In a ball guide the balls leave the loaded row, make a half turn and go back through a bore. A plastic cap forms the outside of that turn; you design the inside. It takes 1,600 a year.

The datum is the turn's centre, on the block's flat end face. The 6.35 mm balls run on a half circle of 4.5 mm radius, in a path 6.8 mm across. The loaded row lies outward, the return bore inward.

The cap has a nest for your part: a half-round, 4.5 mm in radius about an upright axis, 9.2 mm high at that axis and 8.9 at its rim. The block's end face shuts it in. Outward, nothing may pass 3.5 mm, where the carriage's flank ends.

Grease comes down along the end face in a channel 1 mm deep, 0.8 to 2 mm inward of the centre, and has to reach the balls. They pass at 0.4 m/s and press lightly.

Balls slide and roll past this wall all day with little force, so low friction matters more than strength. Acetal suits that, and 1,600 a year justify a small mould.

The part is half a spool. Its groove has the path's 3.4 mm radius, swept round the 4.5 mm turn, which leaves a waist of 1.1 mm radius between two flanges. The flanges fill the nest with 0.1 mm of play, so the part drops in and the end face holds it. No fastener is needed.

The flanges' outer faces lean by 2°, which matches the nest and lets the part leave the mould; it parts at the flat back. On the outward side the spool is cut off flat at 3.5 mm, level with the carriage's flank.

A notch 1.6 mm wide and 1 mm deep crosses the flat back, 2 mm inward of the centre. It meets the grease channel and lets the grease through the flange to the balls.

The part in CadQuery (millimetres):

```python
"""Turn guide. The inner wall of a guide turn

From the turn's centre on the block's end face, x points outward, y up and z away from the block.
"""

import math
import cadquery as cq

DRAFT = 1
TRACK_X = 30.5
TURN_R, RETURN_D = 4.5, 6.8
SPOOL_H, NEST_PLAY = 9.2, 0.1
FLANK_W = 59
GREASE_DEPTH = 1
GREASE_NOTCH_W, GREASE_NOTCH_X = 1.6, 2
TURN_X = TRACK_X - TURN_R


def spool_section(play):
    r, h = TURN_R - play, SPOOL_H / 2 - play
    lean = r * math.tan(math.radians(2 * DRAFT))
    return [(0, -h), (r, lean - h), (r, h - lean), (0, h), (0, -h)]


section = (
    cq.Sketch()
    .polygon(spool_section(NEST_PLAY))
    .push([(TURN_R, 0)])
    .circle(RETURN_D / 2, mode="s")
    .reset()
)
beyond_flank = (
    cq.Workplane("YZ", origin=(FLANK_W / 2 - TURN_X, 0, 0))
    .rect(2 * SPOOL_H, 4 * TURN_R)
    .extrude(TURN_R)
)
# lets the grease through to the balls
grease_notch = (
    cq.Workplane("XY")
    .box(GREASE_NOTCH_W, SPOOL_H, GREASE_DEPTH, centered=(True, True, False))
    .translate((-GREASE_NOTCH_X, 0, 0))
)

guide = (
    cq.Workplane("XY")
    .placeSketch(section)
    .revolve(180, (0, 0, 0), (0, -1, 0))
    .cut(beyond_flank)
    .cut(grease_notch)
)

result = guide
```
